This shell covers the front half of a low indoor robot and carries the foot of a bellows 214 mm above the floor, under a deck at 238 mm. From the floor between the drive wheels, x ahead and y left in mm: the chassis rim is 54 up and from x 172 on ends 293 to each side and 433 ahead, behind a bumper that reaches 313 and 453 with its top 53 up, so the shell's foot stands over the bumper, at 305 and 445; four posts end 211 up at (127, ±209) and (298, ±40); the 180 mm wheels turn about an axle 90 up; a lift frame that reaches 223 to each side and 281 ahead rises 60 through the shell's top, from 193 up, and its front rockers swing up to 175 at x 243, 171 to 183 to either side; and the rear shell tilts by 3° about a hinge at x 50, 60 up. It needs openings for a 56 mm square scanner neck at x 392, an end panel 476 wide and 108 up, and corner lamps to 75 up, and a seat for a removable lid that opens the way to drivers at x 176 to 336, 208 to 268 to either side; the yearly need is 500.

So many seats, bosses and openings in one large skin call for injection moulding, in ABS, which takes silver paint well. Walls are 3 mm with 1.5° of draft, but 1° on the outer faces of the wheel arches and 2° on the collar.

The mould opens straight up and down. The edges of wheel arches, panel opening and shell end lean 3°, so that core and cavity shut on each other there and no slides are needed.

The wheel openings have 95 mm radius, 5 mm more than the tyre. Above the wheel arch, the rear end stands 5 to 7 mm ahead of the axle. Tilting brings the rear shell up to (214 − 60) × sin 3° = 8 mm nearer, so with the same setback there about 4 to 6 mm remains.

A collar rises to 214 mm for the bellows and rests on the four posts. Under the lid the wall steps inward to form a ledge, with windows over the drivers and bosses for four inserts.

The model, in build123d:

```python
"""Front shell."""

from functools import cache
from math import asin, atan2, cos, degrees, hypot, radians, sin, tan
from build123d import *

HALF_WIDTH, NOSE_X, CORNER_R, END_R = 305, 445, 95, 700
SHELL_GAP = 12
WALL, DRAFT = 3, 1.5
SHUT_OFF = 3  # the lean of the openings' edges, along which the moulds' halves shut on each other
INSIDE_R = WALL / 2
RIM_Z, TOP_Z, COLLAR_Z = 54, 180, 214
SHOULDER_Z, SHOULDER_IN = 147, 23  # the broad chamfer of the front shell
SEAM, LID_X, LID_NOSE = [(130, 170), (165, 156)], 88, (133, 133)  # the service lid's edge along the shoulder, its rear end, its half width and lower edge on the nose
LID_PLAY = 0.4
LID_WINDOW = (44, 140, 75)
LID_SCREW, LID_SCREW_IN, INSERT = (112, 260), 35, (5, 6)
NOSE_HALF = 125
LEDGE_Z, LEDGE_H, LEDGE_IN, EDGE_Z, EDGE_IN = 136, 7, 3, 172, 15  # the two creases of the rear shell
NUMBER_FIELD = (125, 280, 100)  # from x, to x, lower edge
COLLAR = [(112, 238), (188, 210), (318, 68)]
COLLAR_LIP, COLLAR_TAB_X = 7, 286
ARCH = [(316, 98), (301, 112), (285, 115), (230, 120)]  # y, radius
ARCH_FACE_Y, ARCH_OPENING_R = 313, 95
ARCH_BLEND, EDGE_BLEND = 30, 10  # the arches' crowns, and the rear shell's top edge
SILL_X, SILL_OUT, SILL_Z = 180, 5, (65, 68)
SIDE_POSTS, LONG_POST, SHORT_POST = [(127, 209), (127, -209)], (298, 40), (298, -40)
LONG_POSTS = [[*SIDE_POSTS, LONG_POST], SIDE_POSTS]  # the rear half has none in the battery's way
SEAM_PLAY = 0.5
ROCKER_RELIEF = ((223, 172), 52)  # place and diameter of the cut in the collar's foot, under the lid, into which a front rocker rises
FRONT_PANEL, REAR_PANEL = (238, 108, 2), (251, 160, 10)  # half width, top, corner
LENS_TOP = 75
LENS_END_Y = 192
FRONT_LENS_X, REAR_LENS_X = (252, 272), (249, 252)  # where its lower and its upper edge begin
AERIAL_AT = (340, 45)
SCANNER_X = 392
SCANNER_BASE = 56
WHEEL_D = 180
AXLE_Z = WHEEL_D / 2
SIDES = (1, -1)


def lean(height, angle=DRAFT):
    """What a drafted wall gives way over that height."""
    return height * tan(radians(angle))


def polar(radius, angle, about=(0, 0)):
    return about[0] + radius * cos(radians(angle)), about[1] + radius * sin(radians(angle))


def corner_of(half=HALF_WIDTH, nose=NOSE_X, corner=CORNER_R):
    """The centre of the left corner of a plan, and the angle at which the bowed end meets it."""
    angle = asin((half - corner) / (END_R - corner))
    return (nose - END_R + (END_R - corner) * cos(angle), half - corner), degrees(angle)


CORNER, END_ANGLE = corner_of()
CORNER_TURN = (90 + END_ANGLE) / 2  # the way that the middle of the left corner looks


def outline(inset, start, half=HALF_WIDTH, nose=NOSE_X, corner=CORNER_R):
    """Half a plan, from the left side at x = start round the end to the right side."""
    (cx, cy), angle = corner_of(half, nose, corner)
    with BuildLine() as line:
        Line((start, half - inset), (cx, half - inset))
        CenterArc((cx, cy), corner - inset, 90, angle - 90)
        CenterArc((nose - END_R, 0), END_R - inset, angle, -2 * angle)
        CenterArc((cx, -cy), corner - inset, -angle, angle - 90)
        Line((cx, inset - half), (start, inset - half))
    return line.wire()


def plan(inset, start=-20, **sizes):
    rim = outline(inset, start, **sizes)
    return Face(Wire([*rim.edges(), Edge.make_line(rim @ 1, rim @ 0)]))


def stacked(sections):
    """A solid with straight flanks through (face, z) sections."""
    return Solid.make_loft([face.outer_wire().moved(Pos(0, 0, z)) for face, z in sections], ruled=True)


def stepped(rows, start=-20):
    """Half a body through (inset, z) rows."""
    return stacked([(plan(inset, start), z) for inset, z in rows])


def flat(points):
    return Face(Wire.make_polygon(points))


def oblong(x0, x1, y0, y1, radius=0):
    with BuildSketch() as sketch:
        with Locations(((x0 + x1) / 2, (y0 + y1) / 2)):
            RectangleRounded(x1 - x0, y1 - y0, radius) if radius else Rectangle(x1 - x0, y1 - y0)
    return sketch.face()


def block(x0, x1, y0, y1, z0, z1):
    return Solid.make_box(x1 - x0, y1 - y0, z1 - z0, Plane((x0, y0, z0)))


def across(points, y0, y1):
    """A side view (x, z), drawn out from y0 to y1."""
    return Solid.extrude(flat([(x, y0, z) for x, z in points]), (0, y1 - y0, 0))


def along(points, x0, x1):
    """An end view (y, z), drawn out from x0 to x1."""
    return Solid.extrude(flat([(x0, y, z) for y, z in points]), (x1 - x0, 0, 0))


def peg(at, diameter, z0, z1, taper=0):
    """An upright round of that diameter at z0, which narrows toward z1 by the taper."""
    base = Plane((*at, z0), z_dir=(0, 0, 1 if z1 > z0 else -1))
    if not taper:
        return Solid.make_cylinder(diameter / 2, abs(z1 - z0), base)
    return Solid.make_cone(diameter / 2, diameter / 2 - lean(abs(z1 - z0), taper), abs(z1 - z0), base)


def shifted(points, distance):
    """An open chain of corners, moved to its left by the distance."""
    normals = [Vector(a[1] - b[1], b[0] - a[0]).normalized() for a, b in zip(points, points[1:])]
    mitres = [(a + b) / (1 + a.dot(b)) for a, b in zip([normals[0], *normals], [*normals, normals[-1]])]
    return [(p[0] + m.X * distance, p[1] + m.Y * distance) for p, m in zip(points, mitres)]


def corners(part, hollow=True, least=70):
    """The edges at which the surface turns by more than so many degrees: the inside corners of a solid, or else its outside ones."""
    sides = {}
    for face in part.faces():
        for edge in face.edges():
            sides.setdefault(edge, []).append((face.normal_at(edge @ 0.5), edge % 0.5))
    turns = {edge: degrees(atan2(a.cross(b).dot(way), a.dot(b))) for edge, found in sides.items() for (a, way), (b, _) in zip(found, found[1:])}
    return ShapeList(edge for edge, turn in turns.items() if (-turn if hollow else turn) > least)


def both_sides(solid):
    return [solid, solid.mirror(Plane.XZ)]


def side_at(z):
    """How far the drafted side stands inside the plan at that height."""
    return lean(z - RIM_Z)


def collar_plan(inset):
    left = [(-20, COLLAR[0][1]), *COLLAR]
    return flat(shifted(left + [(x, -y) for x, y in reversed(left)], -inset))


def arch_section(y, radius, foot, draft=DRAFT):
    """A half round on two drafted legs, about the axle."""
    x, z = polar(radius, draft, (0, AXLE_Z))
    toe = x + lean(z - foot, draft)
    crown = Edge.make_three_point_arc((x, y, z), (0, y, AXLE_Z + radius), (-x, y, z))
    return Wire([crown, *Wire.make_polygon([(-x, y, z), (-toe, y, foot), (toe, y, foot), (x, y, z)], close=False).edges()])


def arch(wall, foot):
    rows = shifted(ARCH, wall)
    rows[-1] = (rows[-1][0] - wall, rows[-1][1])
    face = [(200, foot), (ARCH_FACE_Y - wall - lean(foot - RIM_Z, 1), foot), (ARCH_FACE_Y - wall - lean(180, 1), RIM_Z + 180), (200, RIM_Z + 180)]
    with BuildPart() as part:
        add(Solid.make_loft([arch_section(y, r, foot - 1) for y, r in rows], ruled=True))
        fillet([edge for y, _ in rows[1:-1] for edge in part.edges().filter_by_position(Axis.Y, y - 0.01, y + 0.01)], ARCH_BLEND - wall)
        add(along(face, -20, 200), mode=Mode.INTERSECT)
        if wall:
            fillet(part.faces().sort_by(Axis.Y)[-1].edges().sort_by(Axis.Z)[1:], INSIDE_R)
    return part.solid()


def sill(wall, foot):
    out, (knee, top) = HALF_WIDTH + SILL_OUT - wall, (z - wall / 3 for z in SILL_Z)
    rows = [(out - side_at(foot), SILL_X - wall, foot), (out - side_at(knee), SILL_X - wall - 0.5, knee), (out - SILL_OUT - 2, SILL_X - wall - 3, top + 2)]
    with BuildPart() as part:
        add(stacked([(oblong(60, x, 280, y), z) for y, x, z in rows]))
        fillet([edge for edge in part.edges() if edge.center().Y > out - SILL_OUT and edge.center().Z > RIM_Z and edge.center().X > ARCH_OPENING_R], INSIDE_R)
    return part.solid()


def crease(part, z):
    """The edges that run round half a body at that height."""
    return [edge for edge in part.edges().filter_by_position(Axis.Z, z - 0.01, z + 0.01) if edge.center().X > 0]


def shoulder(wall):
    """All that lies outside the front shell's broad chamfer, which the nose interrupts."""
    slope = (SHOULDER_IN - side_at(SHOULDER_Z)) / (TOP_Z - SHOULDER_Z)
    rows = [(side_at(SHOULDER_Z) + slope * (z - SHOULDER_Z) + wall * hypot(1, slope), z) for z in (125, TOP_Z + 5)]
    cheek = [(NOSE_HALF - wall + lean(TOP_Z - z, 10), z) for z in (120, TOP_Z + 10)]
    with BuildPart() as part:
        add(block(-10, 500, -350, 350, 130, TOP_Z + 2))
        add(stepped(rows), mode=Mode.SUBTRACT)
        add(along(cheek + [(-y, z) for y, z in reversed(cheek)], 300, 520), mode=Mode.SUBTRACT)
    return part.part


def front_form(wall, play=0, radius=0):
    """The front body without collar and arches, made smaller by a wall all over and by the play at its sides, with that radius round its top and its nose."""
    with BuildPart() as part:
        add(stepped([(side_at(z) + wall + play, z) for z in (RIM_Z - wall, TOP_Z - wall)]))
        add(shoulder(wall + play), mode=Mode.SUBTRACT)
        if radius:
            fillet(corners(part), INSIDE_R)
            cheeks = [edge for edge in corners(part, hollow=False) if edge.center().X > CORNER[0] and SHOULDER_Z < edge.center().Z < SEAM[0][1]]
            fillet(crease(part, TOP_Z - wall) + cheeks, radius)
    return part.part


def rear_form(wall):
    foot, upper = RIM_Z - wall, [(side_at(z) + LEDGE_IN, z) for z in (LEDGE_Z + LEDGE_H, EDGE_Z)]
    rows = shifted([(side_at(foot), foot), (side_at(LEDGE_Z), LEDGE_Z), *upper, (EDGE_IN, TOP_Z), (60, TOP_Z)], -wall)[:-1]
    rows[0] = (side_at(foot) + wall, foot)
    with BuildPart() as part:
        add(stepped(rows))
        fillet([edge for _, z in rows[-2:] for edge in crease(part, z)], EDGE_BLEND - wall)
    return part.part


def collar(wall):
    return stacked([(collar_plan(wall + lean(z - TOP_Z, 2)), z) for z in (TOP_Z - 10, COLLAR_Z - wall)])


def shell_gap():
    """All that lies beyond a shell's end, which stands half the gap from the middle at the arch's crown."""
    return across([(-30, 40), (SHELL_GAP / 2 - lean(155, SHUT_OFF), 40), (SHELL_GAP / 2 + lean(35, SHUT_OFF), 230), (-30, 230)], -340, 340)


def shell_form(front, wall=0):
    """The outside of a shell as one solid or, with a wall, the room inside it."""
    foot = RIM_Z - wall
    with BuildPart() as part:
        add(front_form(wall) if front else rear_form(wall))
        add(both_sides(arch(wall, foot)) + both_sides(sill(wall, foot)))
        add(shell_gap(), mode=Mode.SUBTRACT)
        if not wall:
            fillet([edge for edge in corners(part, least=20) if edge.bounding_box().max.X < SILL_X + 1], INSIDE_R)
        add(collar(wall) - shell_gap())
    return part.part


LID_SCREWS = [(x, side * y) for x, y in (LID_SCREW, polar(CORNER_R - LID_SCREW_IN, CORNER_TURN, CORNER)) for side in SIDES]
SCANNER_HOLE = SCANNER_BASE / 2 + 2


def lid_field(grow):
    """All that lies above the lid's seam."""
    seam = [(x, z - grow) for x, z in ((LID_X - grow, SEAM[0][1]), *SEAM, (500, SEAM[1][1]))]
    half, low = LID_NOSE[0] + grow, LID_NOSE[1] - grow
    nose = [(half + lean(SEAM[1][1] + 5 - low, SHUT_OFF), SEAM[1][1] + 5), (half, low)]
    with BuildPart() as part:
        add(across([*seam, (500, TOP_Z + 2), (LID_X - grow, TOP_Z + 2)], -350, 350))
        add(along(nose + [(-y, z) for y, z in reversed(nose)], 400, 490))
    return part.part


def lid_recess():
    with BuildPart() as part:
        add(lid_field(SEAM_PLAY))
        add([front_form(WALL, LID_PLAY, WALL), collar(0)], mode=Mode.SUBTRACT)
    return part.part


def lid_ledge():
    """The shell's wall steps in under the lid, and has a boss for each of its screws."""
    with BuildPart() as part:
        add(lid_field(SEAM_PLAY + WALL))
        add([front_form(2 * WALL, LID_PLAY, INSIDE_R), collar(WALL)], mode=Mode.SUBTRACT)
        add([peg(at, 2 * INSERT[0], TOP_Z - WALL, TOP_Z - WALL - INSERT[1] - 2, 1) for at in LID_SCREWS])
    return part.part


def lid_windows():
    """The ledge is open at each side, over the drivers and their plugs."""
    inset, x, y = LID_WINDOW
    with BuildSketch(Plane.XY.offset(TOP_Z - WALL)) as windows:
        add(plan(inset, x))
        Rectangle(1000, 2 * y, mode=Mode.SUBTRACT)
        fillet(windows.vertices().group_by(Axis.X)[0] + windows.vertices().group_by(Axis.X)[-1], 8)
        add(collar_plan(-WALL), mode=Mode.SUBTRACT)
    return windows.sketch


def panel_outline(panel, play):
    half, top, corner = panel[0] + play, panel[1] + play, panel[2]
    left = [(half + lean(top - corner - RIM_Z + 10, SHUT_OFF), RIM_Z - 10), (half, top - corner), (half - corner, top)]
    return left + [(-y, z) for y, z in reversed(left)]


def lens_room(begins, play):
    """What a left lens takes out of shell and panel."""
    low, high = (x - play for x in begins)
    top = LENS_TOP + play
    return stacked([(oblong(low + (high - low) * (z - RIM_Z) / (top - RIM_Z), 470, LENS_END_Y - play + side_at(z), 330), z) for z in (RIM_Z - 5, top)])


@cache
def shell_tools(front):
    """A shell's outside with all that opens upward, and its inside with all that opens downward."""
    with BuildPart() as openings:  # they run out past the skin, to where the core shuts on the cavity
        add(Solid.extrude(Face(arch_section(250, ARCH_OPENING_R, RIM_Z - 5, SHUT_OFF)), (0, 80, 0)))
        add(lens_room(FRONT_LENS_X if front else REAR_LENS_X, SEAM_PLAY))
        mirror(about=Plane.XZ)
        add(along(panel_outline(FRONT_PANEL if front else REAR_PANEL, SEAM_PLAY), 360, 470))
        add(stepped([(HALF_WIDTH - ARCH_FACE_Y - lean(COLLAR_Z - z, SHUT_OFF), z) for z in (RIM_Z - WALL, COLLAR_Z)]), mode=Mode.INTERSECT)
        add(shell_gap(), mode=Mode.SUBTRACT)
    with BuildPart() as inside:
        add(shell_form(front, WALL))
        if front:
            add(lid_ledge(), mode=Mode.SUBTRACT)
        fillet([edge for edge in corners(inside, hollow=False) if edge.center().X > SHELL_GAP and edge.center().Z > RIM_Z], INSIDE_R)
        split(bisect_by=Plane.XZ)
        mirror(about=Plane.XZ)
        add(openings.part)
        if front:
            extrude(lid_windows(), amount=WALL + 1, dir=(0, 0, -1))
            add(both_sides(peg(*ROCKER_RELIEF, TOP_Z - 2 * WALL - 1, TOP_Z - 1, 50)))
    with BuildSketch(Plane.XY.offset(COLLAR_Z - WALL)) as mouth:
        add(collar_plan(COLLAR_LIP))
        add(oblong(COLLAR_TAB_X, 330, -120, 120), mode=Mode.SUBTRACT)
        for x, y in SIDE_POSTS:
            with Locations((x, y * 1.05)):
                SlotOverall(40, 18, rotation=90, mode=Mode.SUBTRACT)
        with Locations(*LONG_POSTS[not front], SHORT_POST):
            Circle(3.5)
    with BuildPart() as outside:
        add(shell_form(front))
        if front:
            add(lid_recess(), mode=Mode.SUBTRACT)
        fillet(corners(outside), INSIDE_R)
        extrude(mouth.sketch, amount=10, mode=Mode.SUBTRACT)
        if front:
            hole = oblong(SCANNER_X - SCANNER_HOLE, SCANNER_X + SCANNER_HOLE, -SCANNER_HOLE, SCANNER_HOLE, 6)
            extrude(hole.moved(Pos(0, 0, TOP_Z - 2 * WALL)), amount=10, mode=Mode.SUBTRACT)
            add([peg(at, INSERT[0], TOP_Z - WALL, TOP_Z - WALL - INSERT[1] - 2) for at in LID_SCREWS], mode=Mode.SUBTRACT)
        else:
            add(peg(AERIAL_AT, 8.2, TOP_Z - WALL, TOP_Z + 5), mode=Mode.SUBTRACT)
            x0, x1, z = NUMBER_FIELD  # a flat for the robot's number, which fades out upward
            floor = HALF_WIDTH - side_at(z) - 0.55
            add(both_sides(along([(floor, z), (320, z), (320, LEDGE_Z), (floor - lean(LEDGE_Z - z, 0.55), LEDGE_Z)], x0, x1)), mode=Mode.SUBTRACT)
    return outside.part, inside.part


def moulded(outside, inside):
    with BuildPart() as part:
        add(outside)
        add(inside, mode=Mode.SUBTRACT)
    return part.part


result = moulded(*shell_tools(True))
```
